The flexing gear of an 80 to 1 strain wave reducer, 5,000 a year. Heights are from the outer ring's rear face, plus to the front.

- Outer ring: 80 mm outside; 62 mm recess, 1.3 deep. Twelve M3 link screws on a 74 mm circle, 30° apart; four M3 threads at 45° on the same circle. The link closes on this part from behind, and needs pockets for the heads of the screws in those four threads, which stand out there, 5.5 mm across and 3 high.
- Inner ring, fixed: bore 44, from +1.7 up. This part passes through it.
- Wave bearing: 41.72 × 6.5, balls at +19.95, pushed in from the front. It lifts the wall 0.25 at two opposite places and drops it 0.25 between.
- Circular spline: 162 teeth, from +15 to +23.5, tips 43.2 mm. Gap flanks are two 0.4 mm arcs meeting at 8° on radius 21.77, 0.42 apart.

43 N m at each start, 87 for a moment; 6,000 bends a minute, greased. Our hobs stop at module 0.3.

Ten million bends pass in about 28 hours, so stress must stay under the endurance limit. I use 42CrMo4 from a hat forging, tempered to 34 HRC, turned thin, then peened and polished.

The tube turns outward into a diaphragm and a 3 mm flange, which the link's screws clamp directly. Tube and diaphragm are 0.2 thick. At 43 N m the tube's shear is 43,000 / (2π × 20.96² × 0.2) = 78 MPa. A thicker diaphragm would bend at higher stress. Its front lies 0.6 behind the inner ring.

For 80 to 1 against 162 teeth, there are 160, at module 0.27. That is too fine for our hobs, so dies broach them and run out over the thinner tube behind the 8 mm band. Tips on 43.3 mm mesh 0.3 deep over the balls, clear by 0.2 where the wall drops, and pass the 44 mm bore. They are relieved at the rear, where the wall lifts less.

The model, in CadQuery:

```python
"""Flexspline. A thin hat, toothed at its open end. Its z = 0 is the flange's rear face, 3 mm behind the outer ring's; the Z_ heights count from the rear end of the rear screws' heads."""

import cadquery as cq
from math import copysign, cos, degrees, radians, sin, sqrt

OUTSIDE_D = 80  # output register, h7
FLANGE_T = 3
OUTER_H = 16
SPLINE_LIFT = 1  # the inner ring stands so far above the outer ring
SPLINE_H = 6.5
EDGE = 0.4  # chamfer of outer edges
LEAD_IN = 0.3  # chamfer where a fit begins
BREAK = 0.2  # chamfer of the flange's front edge
PILOT_PLAY = 0.02  # on the diameter, off each spigot; spigots and seats are ground
HEAD_H = 3
HOLE_D = 3.5
OUTER_PCD = 74
OUTER_HOLES = 12
REAR_SCREWS = 4
REAR_ANGLE = 45
FLEX_TEETH = 160
WAVE = 0.25  # the cam's lift at its long axis, and its drop at the short one
FLEX_TIP_D = 43.3
SPLINE_TIP_D = 43.2
FLANK_R = 0.4
FLANK_ANGLE = 8  # pressure angle where the arcs meet
TOOTH_T = 0.42  # thickness there
TIP_LEAD = 0.1  # off the tips at the open end, so that they enter the circular spline
TIP_LAND = 4.5  # from the open end, at full height
TIP_RELIEF = 0.15  # off the tips at the band's rear, where the tube lifts less and full teeth would strike
FLEX_RECESS = 0.2  # its open end, below the circular spline's face
BEARING_D = 41.72  # the wave bearing's outside
FLEX_BORE = BEARING_D  # ground H6: the race slides in by hand, and the sprung oval grips it
FLEX_LEAD = (0.2, 0.5)  # radial and deep: with the race's edge it takes in the oval wave generator
FLEX_WALL = 0.2
DIAPHRAGM_T = 0.2  # its bend swings by 210 MPa twice a turn of the cam, and a thicker one by more
FLEX_BAND = 8  # width of the teeth
FLEX_RAMP = 1.5  # from the teeth down to the wall
DIAPHRAGM_BEND = 1.2
DIAPHRAGM_FILLET = 0.8
FLANGE_BORE = 60
FLANGE_PILOT_D = 62
FLANGE_PILOT_H = 1.1
DIAPHRAGM_GAP = 0.6  # behind the inner ring
RACE_Z = 7  # above the outer ring's rear face
CAM_ANGLE = -126  # the wave's long axis, as drawn; a tooth is centred on it
BEARING_W = 6.5
BEARING_RECESS = 0.3
INNER_H = OUTER_H + SPLINE_LIFT - FLANGE_PILOT_H - DIAPHRAGM_GAP
INNER_RACE_Z = RACE_Z - FLANGE_PILOT_H - DIAPHRAGM_GAP
HEIGHT = FLANGE_T + OUTER_H + SPLINE_LIFT + SPLINE_H
FLEX_H = HEIGHT - FLEX_RECESS
Z_FLANGE = HEAD_H
Z_OUTER = Z_FLANGE + FLANGE_T
Z_RACE = Z_OUTER + RACE_Z
Z_INNER = Z_RACE - INNER_RACE_Z
Z_SPLINE = Z_INNER + INNER_H
Z_FACE = Z_SPLINE + SPLINE_H
Z_BALLS = Z_FACE - BEARING_RECESS - BEARING_W / 2
Z_DIAPHRAGM = Z_OUTER + FLANGE_PILOT_H
END_LIFT = WAVE * (Z_FACE - FLEX_RECESS - Z_DIAPHRAGM) / (Z_BALLS - Z_DIAPHRAGM)
FLANK_MIDDLE = (FLEX_TIP_D / 2 + SPLINE_TIP_D / 2 - END_LIFT) / 2  # where the flexspline's arcs meet: half the working depth


def polar(radius, angle):
    return cq.Vector(radius * cos(radians(angle)), radius * sin(radians(angle)), 0)


def toothed(inside_d, outside_d, count):
    """A gear's outline: flanks between the two diameters, flat tips and round roots."""
    middle, lean = FLANK_MIDDLE, radians(FLANK_ANGLE)

    def place(angle, side, radius):
        rise = radius - middle
        narrowing = FLANK_R * (cos(lean) - sqrt(1 - (sin(lean) + abs(rise) / FLANK_R) ** 2))
        return polar(radius, angle + side * degrees((TOOTH_T / 2 - copysign(narrowing, rise)) / radius))

    def flank(k, side):
        spans = (inside_d / 2, middle), (middle, outside_d / 2)
        return [
            cq.Edge.makeThreePointArc(*(place(CAM_ANGLE + k * 360 / count, side, r) for r in (a, (a + b) / 2, b)))
            for a, b in spans
        ]

    edges = []
    for k in range(count):
        rising, falling, following = flank(k, -1), flank(k, 1), flank(k + 1, -1)
        tip_land = cq.Edge.makeLine(rising[1].endPoint(), falling[1].endPoint())
        root = cq.Edge.makeTangentArc(falling[0].startPoint(), falling[0].tangentAt(0) * -1, following[0].startPoint())
        edges += [*rising, tip_land, *falling[::-1], root]
    return cq.Wire.assembleEdges(edges)


def flex_teeth():
    """The flanks end as deep as the circular spline's tips reach, and run on past their own tips, which are turned."""
    return toothed(SPLINE_TIP_D - 2 * END_LIFT, FLEX_TIP_D + 0.05, FLEX_TEETH)


# In the unit the wave generator springs it into an oval that travels round it; it is drawn round, as it is machined
outside, bore, wall, tip = OUTSIDE_D / 2, FLEX_BORE / 2, FLEX_BORE / 2 + FLEX_WALL, FLEX_TIP_D / 2
recess, pilot = FLANGE_BORE / 2, (FLANGE_PILOT_D - PILOT_PLAY) / 2
front = FLANGE_T + FLANGE_PILOT_H
back, band = front - DIAPHRAGM_T, FLEX_H - FLEX_BAND
inner_bend = DIAPHRAGM_BEND + FLEX_WALL
flexspline = (
    cq.Workplane("XZ")
    .moveTo(recess + EDGE, 0)
    .lineTo(outside - EDGE, 0)
    .lineTo(outside, EDGE)
    .lineTo(outside, FLANGE_T - BREAK)
    .lineTo(outside - BREAK, FLANGE_T)
    .lineTo(pilot, FLANGE_T)
    .lineTo(pilot, front - LEAD_IN)
    .lineTo(pilot - LEAD_IN, front)
    .lineTo(wall + DIAPHRAGM_BEND, front)
    .tangentArcPoint((wall, front + DIAPHRAGM_BEND), relative=False)
    .lineTo(wall, band - FLEX_RAMP)
    .lineTo(tip - TIP_RELIEF, band)
    .lineTo(tip, FLEX_H - TIP_LAND)
    .lineTo(tip, FLEX_H - EDGE)
    .lineTo(tip - TIP_LEAD, FLEX_H)
    .lineTo(bore + FLEX_LEAD[0], FLEX_H)
    .lineTo(bore, FLEX_H - FLEX_LEAD[1])
    .lineTo(bore, back + inner_bend)
    .tangentArcPoint((bore + inner_bend, back), relative=False)
    .lineTo(recess - DIAPHRAGM_FILLET, back)
    .tangentArcPoint((recess, back - DIAPHRAGM_FILLET), relative=False)
    .lineTo(recess, EDGE)
    .close()
    .revolve(360, (0, 0, 0), (0, 1, 0))
)

# The teeth are finer than the shop's hobs: single-row dies cut them, and run out over the thinner wall behind the band
gaps = cq.Solid.extrudeLinear(
    cq.Wire.makeCircle(tip + 1, cq.Vector(0, 0, 0), cq.Vector(0, 0, 1)),
    [flex_teeth()],
    cq.Vector(0, 0, FLEX_BAND + FLEX_RAMP),
)
flexspline = flexspline.cut(cq.Workplane(obj=gaps).translate((0, 0, band - FLEX_RAMP)))

for count, start in (OUTER_HOLES, 0), (REAR_SCREWS, REAR_ANGLE):
    holes = cq.Workplane("XY").polarArray(OUTER_PCD / 2, start, 360, count).circle(HOLE_D / 2).extrude(FLANGE_T)
    flexspline = flexspline.cut(holes)

result = flexspline
```
